- Lifts a robot vacuum's container out of its well: 0.77 kg when full, about 8 N, and 23 N when jerked.
- Datum: the pivot axis, along x; y negative toward the front; mm.
- Lies folded in a basin of the container's lid: x ±60, from y −39 to 4.7, floor 1.9 below the axis, lid's top 3.6 above it.
- Bearings: two open-topped lugs, x 47.6 to 50.6 on each side, with grooves 3.3 wide. A bar out to x ±50.5 closes them 1.8 above the axis, and its ribs fill x 43.5 to 45.5.
- A hollow for a fingertip lies under it: x ±14, y −34 to −8, 8 deep.
- Swings 125° from folded. Wet hands.
- 60,000 a year.

A bail with a leg on each side lifts the container level and folds flat into the basin, so I make it one ABS moulding, parted in its middle plane.

It is 3.6 mm thick, which leaves 0.1 mm over the basin's floor. The legs stand outside the lugs, from x 51 to 58, and 3 mm pins point inward into the grooves. Round leg ends let it turn that close to the floor.

The grip is 9 mm deep in the direction of the lift. With 23 N in the middle of a 109 mm span, the moment is 23 x 109 / 4 = 630 N mm. That gives about 15 MPa at the middle, where a bevel weakens the section; ABS carries more than twice that.

The bevel, 28 mm wide, runs along the grip's lower inner edge over the hollow. It lets a wet fingertip slide under the folded handle.

The part in build123d (millimetres):

```python
"""Handle. A bail over the container's centre of mass. It folds forward, over the scoop, and its pins lie along x."""

from build123d import *

DRAFT = 1
HANDLE_L = 37
SCOOP = (-14, 14, -6, 20)


def discs(d, *points):
    with BuildSketch() as s:
        with Locations(*(points or [(0, 0)])):
            Circle(d / 2)
    return s.sketch


def outline(*points):
    """A polygon; a third number rounds that corner."""
    if sum(a[0] * b[1] - b[0] * a[1] for a, b in zip(points, points[1:] + points[:1])) < 0:
        points = points[::-1]
    with BuildSketch() as s:
        Polygon(*[p[:2] for p in points], align=None)
        for x, y, r in (p for p in points if len(p) == 3):
            fillet(s.vertices().sort_by_distance((x, y, 0))[0], r)
    return s.sketch


def drafted(sketch, z0, z1, angle=DRAFT, on=Plane.XY):
    """Extrudes a sketch from z0, where its sizes hold, to z1. It tapers by the angle on the way, or flares if that is negative."""
    solids = []
    for face in sketch.faces():
        solid = Solid.extrude(Pos(0, 0, z0) * face, (0, 0, z1 - z0))
        if angle:
            sides = [f for f in solid.faces() if abs(f.normal_at().Z) < 1e-6]
            solid = solid.draft(sides, Plane((0, 0, z0), z_dir=(0, 0, z1 - z0)), angle)
        solids.append(on.location * solid)
    return solids


def pad(*sizes, **more):
    add(drafted(*sizes, **more))


def cut(solids):
    add(solids, mode=Mode.SUBTRACT)


def rod(d, z0, z1, *points, on=Plane.XY):
    return drafted(discs(d, *points), z0, z1, 0, on)


SIDE = Plane.YZ  # sketch in y and z, extrude along x


def across(*profile, half=200):
    """A profile of (y, z) extruded across the robot."""
    return drafted(outline(*profile), -half, half, 0, SIDE)


bail = outline((-58, 0), (-58, -HANDLE_L, 8), (58, -HANDLE_L, 8), (58, 0), (51, 0), (51, 9 - HANDLE_L, 3), (-51, 9 - HANDLE_L, 3), (-51, 0))
with BuildPart() as p:
    for way in (1, -1):
        pad(bail, 0, way * 1.8, 0)
        add(rod(3.6, way * 51, way * 58, on=SIDE) + rod(3, way * 46, way * 51, on=SIDE))
    cut(across((6 - HANDLE_L, -2.6), (10 - HANDLE_L, 0.6), (10 - HANDLE_L, -2.6), half=SCOOP[1]))  # a bevel that a fingertip slides under

result = p.part
```
